- Carries a spinning-disc atomiser under a drone's motor.
- Above it stand four round spacers, 6 mm across, on a 50 mm circle at 90°. M3 screws pass up through plate and spacers into the motor's housing, driven from below before the atomiser's 82 mm disc goes on.
- The atomiser hangs on a central stem: a 20 mm shoulder below the plate, and an M16 thread through it with a flat 7.3 mm from the axis. A 40 mm round housing with a nut inside clamps from above.
- The atomiser's hose inlet is 27 mm from the axis, on the side opposite the flat, and sticks up toward the plate.
- The atomiser weighs 0.3 kg, centred about 100 mm below; jolts reach 3 g.
- Pesticide spray all round. 2,000 per year.

The hose inlet decides the angle. It is 27 mm from the axis and the screws are at 25 mm, so an inlet below a screw would block the driver. The flat in the centre hole is therefore turned 45° from the screws, which puts the inlet between two ears and lets the stem go in only one of its possible positions.

The load is small: 0.3 kg at 3 g is 9 N, and 100 mm of lever makes 0.9 N m. Aluminium 3 mm thick is ample.

A flat part with a keyed hole suits the laser, followed by tumbling and anodising. The body is a 36 mm disc, wide enough for the stem's 20 mm shoulder. Four ears 10 mm wide reach out to the screws and leave 3.3 mm round each 3.4 mm hole. Fillets of 4 mm blend them into the disc. The centre hole is 16.3 mm, with its flat 0.1 mm clear of the stem's.

The model, in FreeCAD:

```python
"""Ear plate."""

import math
import FreeCAD as App
import Part
from FreeCAD import Vector

CLEAR = {2.5: 2.9, 3: 3.4, 4: 4.5, 5: 5.5, 6: 6.6}  # clearance holes, ISO 273 medium
HANGER_R = 25
MOUNT_D = 40
INLET_TURN = 45  # the inlet lies between two ears, so that a driver passes it
STEM_FLAT = 7.3
EAR_PLATE_T, EAR_PLATE_R = 3, 5
STEM_THREAD = 16
STEM_HOLE = STEM_THREAD + 0.3

Z = Vector(0, 0, 1)


def flatted(d, flat, height):
    """A cylinder with a flat toward +x, that far from its centre."""
    return Part.makeCylinder(d / 2, height).cut(Part.makeBox(d, d, height, Vector(flat, -d / 2, 0)))


def slot(length, r, height):
    """A slot along x, with that length between the centres of its ends."""
    x = length / 2
    outline = Part.Wire([
        Part.LineSegment(Vector(-x, -r, 0), Vector(x, -r, 0)).toShape(),
        Part.Arc(Vector(x, -r, 0), Vector(x + r, 0, 0), Vector(x, r, 0)).toShape(),
        Part.LineSegment(Vector(x, r, 0), Vector(-x, r, 0)).toShape(),
        Part.Arc(Vector(-x, r, 0), Vector(-x - r, 0, 0), Vector(-x, -r, 0)).toShape(),
    ])
    return Part.Face(outline).extrude(Vector(0, 0, height))


plate = Part.makeCylinder(MOUNT_D / 2 - 2, EAR_PLATE_T)
ears = [slot(2 * HANGER_R, EAR_PLATE_R, EAR_PLATE_T).rotated(Vector(), Z, turn) for turn in (0, 90)]
plate = plate.multiFuse(ears).removeSplitter()

corners = []
for e in plate.Edges:
    c = e.CenterOfMass
    upright = abs(e.BoundBox.ZLength - EAR_PLATE_T) < 0.01
    if upright and math.hypot(c.x, c.y) < MOUNT_D / 2 and min(abs(c.x), abs(c.y)) > 1:
        corners.append(e)
plate = plate.makeFillet(4, corners)

plate = plate.cut(flatted(STEM_HOLE, STEM_FLAT + 0.1, EAR_PLATE_T).rotated(Vector(), Z, INLET_TURN))
for turn in (0, 90, 180, 270):
    hole = Part.makeCylinder(CLEAR[3] / 2, EAR_PLATE_T, Vector(HANGER_R, 0, 0))
    plate = plate.cut(hole.rotated(Vector(), Z, turn))

result = plate
Part.show(result)
```
